This housing hangs under the tunnel roof of a bait boat, starboard of the centre line, and guides the slide that holds up a bait flap.

Datum: x outboard from the centre line, y aft from the flap's end, z down from the roof.
- Slide: 12 wide, 5 thick, 35 long, centred on x = 24.2, its underside at z = 11.8. Its front shoulders stop at y = 2.6, while a 6 mm nose passes forward. It moves 7.5 aft against a 4.8 mm spring behind it. Two ribs of the roof, 11 wide and 1.6 thick, at y = 4.2 and 34.9, reach down to z = 6.55 and keep it from tipping up.
- A crank on an axis at (31.8, 24.3) swings a 5 mm pin on an 8 mm radius, down to z = 10.6.
- The flap's 3 mm hinge rod ends here, at x = 51.5, z = 4.9. It slides in 6 mm from ahead.
- Mounting: two 4.7 mm spigots, 1.2 high, on posts ending at z = 2.5, at (45, 16) and (38.5, 39), with pilots for 2.9 mm screws.
- Loads: 9 N down from the slide, 4 N up from the rod; double in a jerk.
- Keep clear of x < 10, where fishing line falls, and of z > 20, near the water. 6,000 a year.

Slide, crank and rod end lie close together, so one box takes them all. It is open at the top and closed by the tunnel roof, with 0.2 mm between, so slide and spring are laid in before it goes up.

The slide runs on a 2.2 mm floor, between the inner wall and a rib, with 0.25 mm of play each side. The front wall has a notch for the nose and stops the slide's shoulders. The rear wall backs the spring and ends the stroke after 7.5 mm.

A lug in the front outer corner holds the rod in a 3.2 mm blind socket, with a 5 mm funnel because the rod is slid in unseen.

Two posts rise to the roof's spigots, which place the box while long screws only clamp it. Moulded ABS with 1.8 mm walls carries these loads. Splashes will get in, so three 3 mm holes drain the floor. A round boss stands 3 mm below it, at z = 17.

The part in build123d (millimetres):

```python
"""Starboard latch housing, in the boat's axes: x to port, y aft, z up.

The brief's datum lies at x = 0, y = 164, z = 138; its x outboard is -x here, and its z runs down.
"""

import math
from build123d import *

RIB = 1.6
DRAFT = math.tan(math.radians(1))
RIB_DRAFT = math.tan(math.radians(0.6))
CLEAR_D = 3.3
WELL_Y = (-58, 160)
ROOF_Z = 138
HINGE_X, HINGE_Y, HINGE_Z = 51.5, sum(WELL_Y) / 2, 133.1
FLAP_L = WELL_Y[1] - WELL_Y[0] + 8
FLAP_PLAY = 0.5
FLAP_CATCH = 1.9
ROD_HOLE = 3.2
ROD_TIGHT = 2.96
ROD_SOCKET = 7
ROD_FUNNEL = 5
BAR_X = 55.4
LUG_X = 47.6
SPIGOT_D, SPIGOT_H, SPIGOT_PLAY = 4.7, 1.2, 0.3
BOX_Z, BOX_WALL, BOX_FLOOR, BOX_GAP, BOX_POST_Z, BOX_POST_D = 124, 1.8, 2.2, 0.2, 135.5, 7.6
BOX_SCREWS, BOX_BOSS_D, BOX_BOSS_H = [(45, 180), (38.5, 203)], 14, 3
LATCH_X, LATCH_Y, LATCH_Z = 24.2, 166.6, BOX_Z + BOX_FLOOR
LATCH_W, LATCH_T, LATCH_L, LATCH_PLAY, LATCH_TRAVEL = 12, HINGE_Z - FLAP_CATCH - LATCH_Z, 35, 0.25, 7.5
NOSE_W = 6
SERVO_X = 31.8
SERVO_Y = 188.3


def inset(points, by):
    """An anticlockwise outline drawn in, level, by that much."""
    out = []
    for a, b, c in zip(points[-1:] + points[:-1], points, points[1:] + points[:1]):
        m, n = (Vector(p[1] - q[1], q[0] - p[0]).normalized() for p, q in ((a, b), (b, c)))
        move = (m + n) * (by / (1 + m.dot(n)))
        out.append((b[0] + move.X, b[1] + move.Y, *b[2:]))
    return out


def level(points, z):
    return [(p[0], p[1], z) for p in points]


def rect(x0, x1, y0, y1):
    return [(x0, y0), (x1, y0), (x1, y1), (x0, y1)]


def ruled(*rings):
    return Solid.make_loft([Wire.make_polygon(ring) for ring in rings], ruled=True)


def prism(points, root, end, draft=DRAFT):
    """Has this outline at its free end, and grows toward its root by the draft."""
    return ruled(level(inset(points, -draft * abs(end - root)), root), level(points, end))


def block(x0, x1, y0, y1, root, end, draft=RIB_DRAFT):
    return prism(rect(*sorted((x0, x1)), *sorted((y0, y1))), root, end, draft)


def rod(start, end, d):
    way = Vector(end) - Vector(start)
    return Solid.make_cylinder(d / 2, way.length, Plane(start, z_dir=way))


def post(x, y, root, end, d, draft=RIB_DRAFT):
    """A boss or core pin: d across at its free end."""
    return Solid.make_cone(d / 2 + draft * abs(end - root), d / 2, abs(end - root), Plane((x, y, root), z_dir=(0, 0, end - root)))


def turned(*profile):
    """A round piece about z from its (radius, z) outline."""
    return Solid.revolve(Face(Wire.make_polygon([(r, 0, z) for r, z in profile])), 360, Axis.Z)


def rod_socket(x, way, reach=1):
    """The funnelled blind hole for a rod's end: free aft of the flap (1), tight forward of it (-1)."""
    r, mouth = (ROD_HOLE if way > 0 else ROD_TIGHT) / 2, ROD_FUNNEL / 2
    at = Pos(x, HINGE_Y + way * (FLAP_L / 2 + FLAP_PLAY), HINGE_Z) * Rot(-90 * way, 0, 0)
    return at * turned((0, -reach), (mouth, -reach), (mouth, 0), (r, 1.3), (r, ROD_SOCKET), (0, ROD_SOCKET))


def spigot_seat(x, y, top):
    return [rod((x, y, top - SPIGOT_H - 0.2), (x, y, top), SPIGOT_D + SPIGOT_PLAY), post(x, y, top, BOX_Z - 1, CLEAR_D - 0.1)]


BOX_TOP, GUIDE = ROOF_Z - BOX_GAP, LATCH_W / 2 + LATCH_PLAY
BOX_ROOM = rect(LATCH_X - GUIDE, BAR_X - BOX_WALL - 0.3, LATCH_Y, LATCH_Y + LATCH_L + LATCH_TRAVEL)


def latch_box():
    return prism(inset(BOX_ROOM, -BOX_WALL), BOX_TOP, BOX_Z, DRAFT)


def nose_notch():
    return block(LATCH_X - NOSE_W / 2 - 0.4, LATCH_X + NOSE_W / 2 + 0.4, LATCH_Y - 4, LATCH_Y + 1, BOX_TOP, LATCH_Z, 3.5 * DRAFT)


def make_port_latch_housing():
    with BuildPart() as housing:
        add(latch_box())
        add(prism(BOX_ROOM, BOX_TOP, LATCH_Z, RIB_DRAFT), mode=Mode.SUBTRACT)
        add(block(LATCH_X + GUIDE, LATCH_X + GUIDE + RIB, LATCH_Y - 1, BOX_ROOM[2][1] + 1, BOX_Z + 1, LATCH_Z + LATCH_T))
        add(block(LUG_X + 0.4, BOX_ROOM[1][0] + 1, LATCH_Y - 1, LATCH_Y + ROD_SOCKET - 0.5, BOX_Z + 1, BOX_TOP))
        add([post(x, y, BOX_Z + 1, BOX_POST_Z, BOX_POST_D) for x, y in BOX_SCREWS])
        r, low = BOX_BOSS_D / 2, BOX_Z - BOX_BOSS_H
        add(Pos(SERVO_X + 1.5, SERVO_Y) * turned((r - 2.4, BOX_Z), (r, BOX_Z), (r - 0.3, low + 1.2), (r - 1.2, low), (r - 2.2, low)))
        add(nose_notch(), mode=Mode.SUBTRACT)
        add(block(LUG_X + 2.2, BOX_ROOM[1][0], LATCH_Y, LATCH_Y + ROD_SOCKET - 2.3, BOX_Z - 1, HINGE_Z - ROD_HOLE), mode=Mode.SUBTRACT)  # cores the rod's lug
        for x, y in BOX_SCREWS:
            add(spigot_seat(x, y, BOX_POST_Z), mode=Mode.SUBTRACT)
        add([rod((x, SERVO_Y, BOX_Z), (x, SERVO_Y, LATCH_Z), 3) for x in (LATCH_X - 1, SERVO_X + 3.5, LUG_X)], mode=Mode.SUBTRACT)  # drains
        add(rod_socket(HINGE_X, 1), mode=Mode.SUBTRACT)
    return housing.part


with BuildPart() as housing:
    add(mirror(make_port_latch_housing(), Plane.YZ, mode=Mode.PRIVATE))

result = housing.part
```
